A thruster pod sits in a notch in a 15 mm thick fin, with half its body on either side. We need the holder for one side. It must stay on the fin when the pod is taken out, and serve as the anchor for a loose holder on the other side.

Measure from the pod's axis, which lies in the fin's mid-plane. The pod is 120 mm across. The notch's edges are 60.5 mm from the axis. The fin has 6.6 mm holes at 82 and 101 mm on both sides, in one line square to the axis. The loose holder is pulled in by M6 screws through the holes at 82 mm. A strap on the fin begins 115 mm from the axis.

The pod weighs about 18.5 kg in air with its oil, pushes up to 200 N either way along its axis and twists with 6 N m. Seawater; eight a year.

The holder is a half band with two flat feet, profiled from aluminium plate and hard anodised against the sea. Its outline is the same through its whole 30 mm width, so one profiling cut makes it.

The band is bored 120 mm to fit the pod and is 8 mm thick. The feet bear flat on the fin, 7.5 mm from the pod's axis. They end at 111 mm, 4 mm short of the strap. Fillets of 7 mm join band and feet.

Four M6 threads go through the 10 mm feet. The outer pair, at 101 mm, holds this half to the fin for good. The inner pair, at 82 mm, takes the screws of the loose half, so the pod comes out with two screws and no nuts.

Friction holds the pod. The 6 N m twist is 100 N at the pod's surface, and together with 200 N of thrust makes 224 N. At a coefficient of 0.15 on both halves this needs about 750 N of squeeze, which two M6 screws give easily.

CAD program (FreeCAD, mm):

```python
"""Tapped pod clamp."""

import math

import FreeCAD as App
import Part
from FreeCAD import Vector

FRAME_X = 205
FIN_T = 15
POD_R = 60
CLAMP_W = 30
CLAMP_T = 10
CLAMP_BAND = 8
CLAMP_BOLT = 82
CRADLE_BOLT = 101


def drill(shape, places, d, depth, above=0):
    """Holes that go down the -z of each place, and clear what lies above it."""
    for place in places:
        tool = Part.makeCylinder(d / 2, depth + above, Vector(0, 0, -depth))
        shape = shape.cut(tool.transformed(place.toMatrix()))
    return shape


def on_side(points, side=-1, x=FRAME_X):
    turn = App.Rotation(Vector(0, 1, 0), side * 90)
    return [App.Placement(Vector(side * x, y, z), turn) for y, z in points]


def flip(p):
    return Vector(p.x, -p.y, p.z)


hole = 6
gap = 0
bolts = [CLAMP_BOLT, CRADLE_BOLT]

foot, reach = FIN_T / 2, bolts[-1] + 10
back, front = foot + gap, foot + CLAMP_T
outer_r = POD_R + CLAMP_BAND
fillet_r = 7
z = -CLAMP_W / 2

# Fillet between the band and the front of each foot
cx = front + fillet_r
cy = math.sqrt((outer_r + fillet_r) ** 2 - cx ** 2)
angle = math.atan2(cy, cx)
mid_angle = (math.pi + angle + math.pi) / 2
on_foot = Vector(front, cy, z)
on_band = Vector(outer_r * math.cos(angle), outer_r * math.sin(angle), z)
fillet_mid = Vector(cx + fillet_r * math.cos(mid_angle), cy + fillet_r * math.sin(mid_angle), z)

inner = Vector(back, math.sqrt(POD_R ** 2 - back ** 2), z)
back_end = Vector(back, reach, z)
front_end = Vector(front, reach, z)

section = Part.Wire([
    Part.LineSegment(inner, back_end).toShape(),
    Part.LineSegment(back_end, front_end).toShape(),
    Part.LineSegment(front_end, on_foot).toShape(),
    Part.Arc(on_foot, fillet_mid, on_band).toShape(),
    Part.Arc(on_band, Vector(outer_r, 0, z), flip(on_band)).toShape(),
    Part.Arc(flip(on_band), flip(fillet_mid), flip(on_foot)).toShape(),
    Part.LineSegment(flip(on_foot), flip(front_end)).toShape(),
    Part.LineSegment(flip(front_end), flip(back_end)).toShape(),
    Part.LineSegment(flip(back_end), flip(inner)).toShape(),
    Part.Arc(flip(inner), Vector(POD_R, 0, z), inner).toShape(),
])
clamp = Part.Face(section).extrude(Vector(0, 0, CLAMP_W))
clamp = drill(clamp, on_side([(s * bolt, 0) for s in (-1, 1) for bolt in bolts], 1, foot + CLAMP_T), hole, CLAMP_T)

result = clamp
Part.show(result)
```
